- Braces the inside corner between a robot's deck and its side wall, both 3 mm welded aluminium sheet.
- Datum: the corner where the deck's underside meets the wall's inner face; measure inward and down, in mm.
- Deck slot: 14.2 x 3.2, centred 25 inward. Wall slot: 14.2 x 3.2, centred 25 down.
- The corner itself is filled by the weld between deck and wall.
- A screwdriver must pass straight through, square to the brace, at 18 inward and 23 down, to reach an M5 button-head screw further on.
- The chassis is closed 51 below the deck.
- Load: one wheel can try to fold the wall about the corner with 11.4 N m. Assume that one brace takes it all.
- Dry indoor use. 40 pieces a year.

A triangle across the corner carries the folding moment as a straight push or pull between its two tabs. That line passes 17.7 mm from the corner, so the force is 11.4 N m / 17.7 mm = 640 N. Over one tab of 14 x 3 mm it makes 15 MPa, which even weld-softened 5052 takes easily.

The brace is laser-cut from 3 mm sheet, the same alloy as its neighbours, so it welds to them without trouble. Its legs are 45 mm long and end 6 mm above the chassis's closed bottom. The inner corner is clipped by 6 mm to clear the deck's weld, and the toes are 8 mm wide.

A 9 mm hole lets the screwdriver through and leaves 4 mm of metal to the sloping edge. The part is flat and symmetrical in thickness, so one blank serves both sides of the robot; it is simply turned over, with the same leg against the deck. The two legs fit either slot, but the hole is not midway between them: with the legs swapped it sits 7 mm off and blocks the screwdriver. Before welding, check that the hole lies nearer the wall than the deck.

The model, in build123d:

```python
"""Gusset."""

from build123d import *

SHEET = 3
CHASSIS_W = 300
DECK_Z = 102
UNDER_Z = DECK_Z - SHEET
WALL_Y = CHASSIS_W / 2 - SHEET  # inner face of a side wall
GUSSET_LEG = 45
GUSSET_TAB = 14
GUSSET_TAB_AT = 25
GUSSET_HOLE = 9
BUMPER_Z = 76
ARMS_Y = (-129, 0, 129)

clip, toe = 6, 8  # the clipped corner clears the deck's weld
with BuildPart() as gusset:
    with BuildSketch():
        Polygon((clip, 0), (GUSSET_LEG, 0), (GUSSET_LEG, toe), (toe, GUSSET_LEG), (0, GUSSET_LEG), (0, clip), align=None)
        with Locations((GUSSET_TAB_AT, 0)):
            Rectangle(GUSSET_TAB, 2 * SHEET)
        with Locations((0, GUSSET_TAB_AT)):
            Rectangle(2 * SHEET, GUSSET_TAB)
        with Locations((WALL_Y - ARMS_Y[-1], UNDER_Z - BUMPER_Z)):
            Circle(GUSSET_HOLE / 2, mode=Mode.SUBTRACT)  # lets a driver through to the outer bumper arm's screw
    extrude(amount=SHEET)

result = gusset.part
```
